An air cylinder pushes a gripper's slide back and forth beside a box wall. Hold the cylinder by its nose.

Given:
- Cylinder to ISO 6432, bore 25, with a nose thread M22 x 1.5, 20 mm long. Its axis runs parallel to the wall, 70 mm out.
- Wall: aluminium, 12 mm thick. M6 screws can come through it from inside, one above the other, 22 mm apart.
- Thrust up to 290 N at 6 bar, either way, many times an hour.
- The rod must pass straight through.
- The slide's beam runs 24 mm below the cylinder's axis. A cable chain lies against the wall, 26 mm above the level of the axis, and reaches 30 mm out. A post on the slide passes 100 mm from the wall. The cylinder's air ports face up.
- Clean, dry paper hall; no loose particles or flaking coats.

Each gripper has two slides, so 200 are needed a year.

The cylinder's own thread can do the holding, so the part is a short post with one big thread. It is a 92 mm length of 40 x 20 mm 6061 bar, drilled and tapped on the mill, tumbled and anodised.

M22 x 1.5 is tapped through the 20 mm, so the whole nose can engage and no nut is needed. The cylinder is screwed home, then turned back by less than a turn, or 1.5 mm, until its air ports face up. Medium thread lock keeps the reversing thrust from working it loose. The thread lies 70 mm from the wall; 11 mm of metal remains beyond it and 9 mm on each side. So the holder clears the beam by 4 mm, the chain by 6 mm and the slide's post by 8 mm.

Two M6 threads, 16 mm deep, enter the foot from the wall. Thrust tips the post with 290 N x 70 mm = 20 N m. Over the 10 mm from screw to edge that is about 1 kN for each screw, well below its preload. Bending in the post is 20,300 / 2,667 = 8 MPa.

The part in CadQuery (millimetres):

```python
"""Cylinder holder, drawn standing on the wall: Z leads away from the wall, Y is up and the cylinder lies along X."""

import cadquery as cq

PITCH = {6: 1}
RAIL_HIGH = 40
SLIDE_BEAM = (505, 60, 50)  # the slide's beam; only its width, 60, counts here: the cylinder lies over its middle
SLIDE_Y = RAIL_HIGH + SLIDE_BEAM[1] / 2
RAM_HOLDER = (20, 40, 92)

# wall screws
d, depth = 6, 16
points = [(0, 11), (0, -11)]

result = (
    cq.Workplane("XY")
    .box(*RAM_HOLDER, centered=(True, True, False))
    # wall screws: tap drill, then thread
    .faces("<Z")
    .workplane(origin=(0, 0, 0))
    .pushPoints(points)
    .hole(d - PITCH[d], depth + 2 * PITCH[d])
    .faces("<Z")
    .workplane(origin=(0, 0, 0))
    .pushPoints(points)
    .hole(d, depth)
    # cylinder nose
    .faces("<X")
    .workplane(origin=(0, 0, SLIDE_Y))
    .hole(22)
)
```
